- Cover for the body of a six-arm spray drone; it keeps spray and hose water off the electronics and lifts off for service.
- Datum: body centre, at the height of the arms' axes; nose toward −y.
- Six 40 mm arms leave at 0, 60, 120, 180, 240 and 300°, through rubber grommets with a 44 mm neck and, below it, a tongue 44.4 mm wide that reaches down to −27. The arms stay in place when the cover comes off.
- Inside: arm clamps 58 mm wide end at radius 107 (0 and 180°) and 151 (the others). A plate's top is at +27 with 2.2 mm screw heads, and a controller 20 mm high stands on it from y −95 to −140. Plugs reach y = 166.
- The floor plate's underside is at −27; it will be cut to suit, with a sponge seal at its edge.
- Fixing: four aluminium angle brackets, 10 mm wide, stand on the floor plate at x = ±22, two in the nose and two in the tail. They are bonded inside the cover's skirt, and each takes an M3 screw from under the floor.
- Outside: the landing gear begins 200 mm from the centre, square to 30, 150, 210 and 330°.
- Sun, pesticide, knocks. 300 a year.

At 300 a year a one-sided forming tool is enough, so this is a vacuum-formed shell, 2 mm thick, in ASA, which stands up to sunlight. The skirt leans 3° outward to its rim so that it leaves the tool, and the same lean wedges it down over the floor's seal. The rim ends at −27, level with the floor's underside. The wedge only presses the seal; the four bonded brackets and their screws hold the cover in flight, so the shell needs no screw holes.

Each arm gets a slot 44 mm wide with a round end on the arm's axis. The slots are open at the rim, so the cover lifts straight up past the arms; closed holes would trap it. They are routed after forming. Below each arm the grommet's tongue shuts the slot against water.

The flanks are drawn in to x = 113 at the side arms, which gives a face nearly square to the tube, just beyond the clamp's end. Flat facets between nose and flanks carry the corner arms' slots. The roof is highest in the front half, under 79 mm above the arms, and falls toward the tail.

CAD program (build123d, mm):

```python
"""Canopy."""

import functools
import math
from build123d import *

ARM_ANGLES = range(0, 360, 60)
GROMMET_NECK_D = 44
CANOPY_T, CANOPY_RIM, CANOPY_EASE = 2, -27, 9
SKIRT_LEAN = 3  # draft
NOSE_CORNER, FLANK_CORNER, BAY_X = (44, 184), (138, 94), 113
CHEEK = tuple((a + b) / 2 for a, b in zip(NOSE_CORNER, FLANK_CORNER))
CANOPY_EAVE = [(0, -190, 10), (NOSE_CORNER[0], -NOSE_CORNER[1], 12), (CHEEK[0], -CHEEK[1], 38), (FLANK_CORNER[0], -FLANK_CORNER[1], 18),
               (139, -76, 18), (BAY_X, -55, 36), (BAY_X, -44, 36), (BAY_X, 44, 36), (BAY_X, 55, 36),
               (143, 78, 28), (*FLANK_CORNER, 30), (*CHEEK, 42), (*NOSE_CORNER, 16), (0, 190, 14)]
CANOPY_SHOULDER = [(0, -154, 49), (36, -144, 52), (70, -114, 62), (99, -80, 54), (102, -62, 54), (97, -40, 55), (97, -31, 54),
                   (102, 35, 49), (103, 44, 49), (128, 72, 48), (130, 94, 48), (85, 134, 52), (41, 174, 41), (0, 180, 39)]
CANOPY_CREST = [(0, -110, 76), (29, -104, 77), (48, -86, 79), (58, -70, 79), (63, -50, 78), (68, -25, 73), (69, -18, 71),
                (78, 28, 62), (78, 35, 60), (86, 66, 55), (86, 94, 55), (64, 126, 55), (36, 158, 50), (0, 164, 50)]
CROWN_Z, CROWN_SLOPE, CROWN_RINGS = 67, 0.09, (0.6, 0.3)
SKIRT_SLOPE = math.tan(math.radians(SKIRT_LEAN))


def sin(angle):
    return math.sin(math.radians(angle))


def cos(angle):
    return math.cos(math.radians(angle))


def skirt(angle):
    """Where the arm at this angle leaves the canopy, and the way that the skirt faces there, in the arm's own axes."""
    if angle % 180 == 0:
        facing, out = Vector(1, 0), BAY_X
    else:
        across = Vector(NOSE_CORNER[1] - FLANK_CORNER[1], FLANK_CORNER[0] - NOSE_CORNER[0]).normalized()
        out = across.dot(Vector(NOSE_CORNER))
        facing = Vector(math.copysign(across.X, cos(angle)), math.copysign(across.Y, sin(angle))).rotate(Axis.Z, -angle)
    return out / facing.X, Vector(facing.X, facing.Y, SKIRT_SLOPE).normalized()


def eased(points, closed):
    """Cuts each corner off a chain of points."""
    out = []
    for a, b in zip(points, points[1:] + points[:1] if closed else points[1:]):
        step = (b - a) * min(0.25, CANOPY_EASE / (b - a).length)
        out += [a + step, b - step]
    return out if closed else [points[0], *out[1:-1], points[-1]]


def canopy_net(inset):
    """Rings of control points from the rim to the crown, inset from the outside."""
    eave, shoulder, crest = ([Vector(p) for p in half] + [Vector(-x, y, z) for x, y, z in half[-2:0:-1]]
                             for half in (CANOPY_EAVE, CANOPY_SHOULDER, CANOPY_CREST))

    def on_skirt(k, z):
        """A corner of the skirt, whose faces all lean alike."""
        before, after = (Vector(b.Y - a.Y, a.X - b.X).normalized() for a, b in ((eave[k - 1], eave[k]), (eave[k], eave[(k + 1) % len(eave)])))
        return Vector(eave[k].X, eave[k].Y, z) - (before + after) * (z * SKIRT_SLOPE / (1 + before.dot(after)))

    crown = [[Vector(p.X * k, p.Y * k, CROWN_Z - CROWN_SLOPE * p.Y * k) for p in crest] for k in CROWN_RINGS]
    ribs = zip([on_skirt(k, CANOPY_RIM) for k in range(len(eave))], [on_skirt(k, p.Z) for k, p in enumerate(eave)], shoulder, crest, *crown)
    rings = [eased(list(ring), True) for ring in zip(*(eased(list(rib), False) for rib in ribs))]

    def heading(a, b, c):
        return (b - a).normalized() + (c - b).normalized()

    def outward(i, j):
        along = heading(rings[i][j - 1], rings[i][j], rings[i][(j + 1) % len(rings[i])])
        if i == len(rings) - 1:
            return Vector(0, CROWN_SLOPE, 1).normalized()
        return along.cross(heading(*(ring[j] for ring in rings[i - 1:i + 2])) if i else Vector(0, 0, 1)).normalized()

    return [[p - outward(i, j) * inset for j, p in enumerate(ring)] for i, ring in enumerate(rings)]


def spans(points, closed):
    """The three control points of each arc that rounds a chain of points."""
    middles = [(a + b) / 2 for a, b in zip(points[-1:] + points, points + points[:1])]
    if not closed:
        middles[1], middles[-2] = points[0], points[-1]
    arcs = list(zip(middles, points, middles[1:]))
    return arcs if closed else arcs[1:-1]


@functools.cache
def canopy_skin(inset):
    """Smooth patches over the net, with the flat of the crown, and the wire of their rim."""
    around = [spans(ring, True) for ring in canopy_net(inset)]
    patches = [Face.make_bezier_surface([list(arc) for arc in patch])
               for strip in zip(*around) for patch in zip(*(spans(list(rib), False) for rib in zip(*strip)))]
    rim, crown = (Wire([Edge.make_bezier(*arc) for arc in around[end]]) for end in (0, -1))
    return [*patches, Face(crown)], rim


(outside, outer_rim), (inside, inner_rim) = canopy_skin(0), canopy_skin(CANOPY_T)
with BuildPart() as canopy:
    add(Solid(Shell([*outside, *inside, Face(outer_rim, [inner_rim])])))
    for angle in ARM_ANGLES:  # open below, so that the canopy lifts off
        with BuildSketch(Plane.YZ.rotated((0, 0, angle)).offset(skirt(angle)[0])):
            with Locations((0, -GROMMET_NECK_D / 2)):
                SlotCenterToCenter(GROMMET_NECK_D, GROMMET_NECK_D, rotation=90)
        extrude(amount=GROMMET_NECK_D / 2, both=True, mode=Mode.SUBTRACT)

result = canopy.part
```
